On each side of a delivery robot's cabinet, one upright carries the whole belt drive of a sliding door, and one design must serve both sides, 4,000 a year. From the belt's middle, with x to the rear and heights from the floor, it holds a gearmotor (8 mm shaft at 970 in a 14.8 mm boss, M4 at ±20, ±14 from it), an idler at 508 that shifts 8 mm for tension, its plate held by M4 at 486 and 466 and its 9.5 mm screw head facing the upright, limit switches (M3 at x −5, 12 above and below 560 and 840), a door lock (M3 at x −4 and 26, height 414), a shelf (M4 at x ±20, height 624) and a cable behind the belt. It stands on a floor plate whose top is at 285, with a slot of 31 × 3.3 mm, and passes a slot of 57 × 3.3 mm in a roof plate at 946 to 949 that must not rest on it; the belt pulls with up to 56 N and the shelf adds about 40 N.

All these units mount on one plane, so the part stays a flat 3 mm steel plate, laser-cut, tapped M3 and zinc-plated. Having no bends, it takes its units on either face, and so serves both sides.

The body is 76 mm wide. Its foot is a 30 mm tab in the floor's slot, and its shoulders stand on the floor. A head 56 mm wide rises through the roof to carry the motor. The shoulders end at 945 mm, 1 mm under the roof, so the roof can't rest on them. With both ends held in slots, only the two shelf screws are needed to fix the plate.

Under the idler, a slot 11 mm wide gives its screw head room to move through the 8 mm of adjustment. Press nuts hold the idler's plate, so tension is set from one side. Four small slots along the rear edge take cable ties. Two large windows remove about 0.18 kg.

CAD program (FreeCAD, mm):

```python
"""Drive upright. Carries one door's motor, idler and limit switches, the shelf, and the lower door's lock; x from the belt's middle, y above the floor."""

import FreeCAD as App
import Part
from FreeCAD import Vector

PLATE = 3
CLEAR = {3: 3.4, 4: 4.5, 5: 5.5, 6: 6.6}  # ISO 273 medium clearance holes
NUT_HOLE = {4: 5.4, 5: 6.4, 6: 8.7}
SILL_Z = 285
TRAVEL = 280
FLOOR_Z = SILL_Z - PLATE
ROOF_Z = 946
FRAME_H = ROOF_Z - SILL_Z
RAIL_Y = -136
CARRIER_TAIL = 37
BELT_Y = -86
PULLEY_Z, IDLER_Z, CLAMP_Z = 970, 508, 560
IDLER_SCREWS, IDLER_TRAVEL = [(0, -22), (0, -42)], 8
UPRIGHT_HEAD = 56
UPRIGHT_TAB = 30
UPRIGHT_GAP = 1  # under the roof, which must not rest on the upright
SHELF_SCREW_Z, SHELF_SCREW_Y, SWITCH_Y, SWITCH_SCREW = 624, (-106, -66), -91, 12
LOCK_GAP = 3
LOCK_Y = RAIL_Y + CARRIER_TAIL + LOCK_GAP
LOCK_SIDE_SCREWS = [(6, -14), (36, -14)]
TIE_Y = -48
TIE_Z = (460, 600, 740, 880)
DOORS = {
    "lower": dict(lock=400),
}


def pair(x, y):
    return [(x, y), (-x, y)]


def four(x, y):
    return pair(x, -y) + pair(x, y)


def shifted(points, x, y):
    return [(u + x, v + y) for u, v in points]


MOTOR_SCREWS = four(20, 14)


def holes(d, at):
    return [Part.makeCylinder(d / 2, PLATE, Vector(x, y, 0)) for x, y in at]


def rounded(width, length, radius, x, y):
    """Plate with round corners, its low edge centred on (x, y)."""
    box = Part.makeBox(width, length, PLATE, Vector(x - width / 2, y, 0))
    return box.makeFillet(radius, [e for e in box.Edges if e.BoundBox.ZLength > PLATE / 2])


def windows(width, length, radius, at):
    return [rounded(width, length, radius, x, y - length / 2) for x, y in at]


def slot(travel, width, x, y):
    """Upright slot, centred on (x, y)."""
    r, low, high = width / 2, y - travel / 2, y + travel / 2
    a, b = Vector(x + r, low, 0), Vector(x + r, high, 0)
    c, d = Vector(x - r, high, 0), Vector(x - r, low, 0)
    outline = Part.Wire([
        Part.LineSegment(a, b).toShape(),
        Part.Arc(b, Vector(x, high + r, 0), c).toShape(),
        Part.LineSegment(c, d).toShape(),
        Part.Arc(d, Vector(x, low - r, 0), a).toShape(),
    ])
    return Part.Face(outline).extrude(Vector(0, 0, PLATE))


edge = TIE_Y - BELT_Y + 4
upright = Part.makeBox(76, FRAME_H - UPRIGHT_GAP, PLATE, Vector(edge - 76, SILL_Z, 0))
upright = upright.multiFuse([
    rounded(UPRIGHT_TAB, 20, 1.5, 0, FLOOR_Z),
    rounded(UPRIGHT_HEAD, 70, 5, 0, PULLEY_Z + 21 - 70),
]).removeSplitter()

cuts = holes(15, [(0, PULLEY_Z)])
cuts += holes(CLEAR[4], shifted(MOTOR_SCREWS, 0, PULLEY_Z) + [(y - BELT_Y, SHELF_SCREW_Z) for y in SHELF_SCREW_Y])
cuts += holes(3, [(SWITCH_Y - BELT_Y, CLAMP_Z + up + s * SWITCH_SCREW) for up in (0, TRAVEL) for s in (1, -1)])
cuts += holes(3, [(LOCK_Y + y - BELT_Y, DOORS["lower"]["lock"] - z) for y, z in LOCK_SIDE_SCREWS])
cuts += holes(NUT_HOLE[4], shifted(IDLER_SCREWS, 0, IDLER_Z))
cuts.append(slot(IDLER_TRAVEL, 11, 0, IDLER_Z))  # room for the head of the idler's screw
cuts += windows(36, 70, 10, [(0, 338)])
cuts += windows(36, 150, 10, [(0, 728)])
cuts += windows(3, 7, 1, [(edge - 9.5, z) for z in TIE_Z])

result = upright.cut(cuts)
Part.show(result)
```
